At both ends of its travel a router's gantry is stopped by rubber buffers, which meet posts on the base. This bracket holds two of them back to back under one leg of the gantry. Datum: the common buffer axis, which lies level, along the travel.

- Buffers: 25 mm across, 30 mm long. The M8 stud of one screws into the other.
- The leg's face is 17.5 mm from the axis. It has two M6 threads, 21 mm below the axis, 12 and 36 mm to one side of the plane between the buffers.
- The base's face is 33 mm from the leg's.
- The posts are 25 mm across and end 8 mm from the leg's face.
- Screw heads on the base, 10 mm across and 6 mm high, pass 20 mm below the axis.
- Load: 1.6 kN along the axis, either way: 0.8 kN from the impact and as much from a motor still pushing.
- 400 pieces a year.

Two faces at a right angle are all that is needed, so I saw the bracket from 50 × 30 × 5 steel angle, 45 mm long, mill its root square and drill it in a jig. Rolled angle has a radius of about 5 mm in the root, and the buffer over the long leaf reaches right down to that leaf (17.5 − 5 − 12.5 = 0), so with the radius left in it would not seat on the upright one. The long leaf lies on the gantry's leg; the short one stands between the buffers and has an 8.4 mm hole for the stud. A hole of 8 mm would leave an M8 stud practically no play, and paint would close it.

The load acts 15 mm from the middle of the long leaf's thickness. It is hardest on that leaf at the first screw hole, where 36.6 mm of width is left. That gives 1,600 × 15 / (36.6 × 5² / 6) = 157 MPa, two thirds of the yield of S235.

The upright leaf is 30 mm high and clears the base by 3 mm, so it would hit the passing screw heads. Its lower end is therefore sawn aslant by 35°, which clears them. The two 6.6 mm screw holes lie below the buffers, so the heads stay clear of the rubber.

CAD program (CadQuery, mm):

```python
"""Buffer angle. Origin in its heel on the gantry leg's face, level with the buffers' axis and 17.5 from it; x points up, y along the travel, and z toward the base"""

import math
import cadquery as cq

CLEAR = {3: 3.4, 4: 4.5, 5: 5.5, 6: 6.6, 8: 9, 10: 11}


def grid(xs, ys):
    return [(x, y) for x in xs for y in ys]


PINION_Z = 653
POST_Z = 566
BUFFER_D = 25
LUG_X, BUFFER_ANGLE, BUFFER_ANGLE_Y, BUFFER_BEVEL = -118, (50, 30, 5), (-30, 15), 35  # its lower end is sawn aslant to pass the screw heads on the base
LUG_HOLES = grid((LUG_X + 12, LUG_X + 36), [POST_Z - PINION_Z - 21])


def angle_section(w, h, wall):
    return [(0, 0), (w, 0), (w, wall), (wall, wall), (wall, h), (0, h)]


def buffer_axis():
    """The middle of the upright leaf on the buffers' axis, in the gantry leg's coordinates: x along the travel, y up, z away from the base."""
    return LUG_X, POST_Z - PINION_Z, -BUFFER_ANGLE[2] - BUFFER_D / 2


w, h, t = BUFFER_ANGLE
low, high = BUFFER_ANGLE_Y
angle = (
    cq.Workplane("YZ")
    .workplane(offset=low)
    .polyline(angle_section(w, h, t))
    .close()
    .extrude(high - low)
)
bevel = (
    cq.Workplane("XZ")
    .polyline([(low, 0), (low + h * math.tan(math.radians(BUFFER_BEVEL)), h), (low, h)])
    .close()
    .extrude(-w)
)
angle = (
    angle.cut(bevel)
    .copyWorkplane(cq.Workplane("XY", origin=(0, 0, t)))
    .pushPoints([(y - buffer_axis()[1], x - LUG_X + t / 2) for x, y in LUG_HOLES])
    .hole(CLEAR[6], t)
    .copyWorkplane(cq.Workplane("XZ"))
    .pushPoints([(0, -buffer_axis()[2])])
    .hole(8.4, t)  # lets the M8 stud through after painting
)

result = angle
```
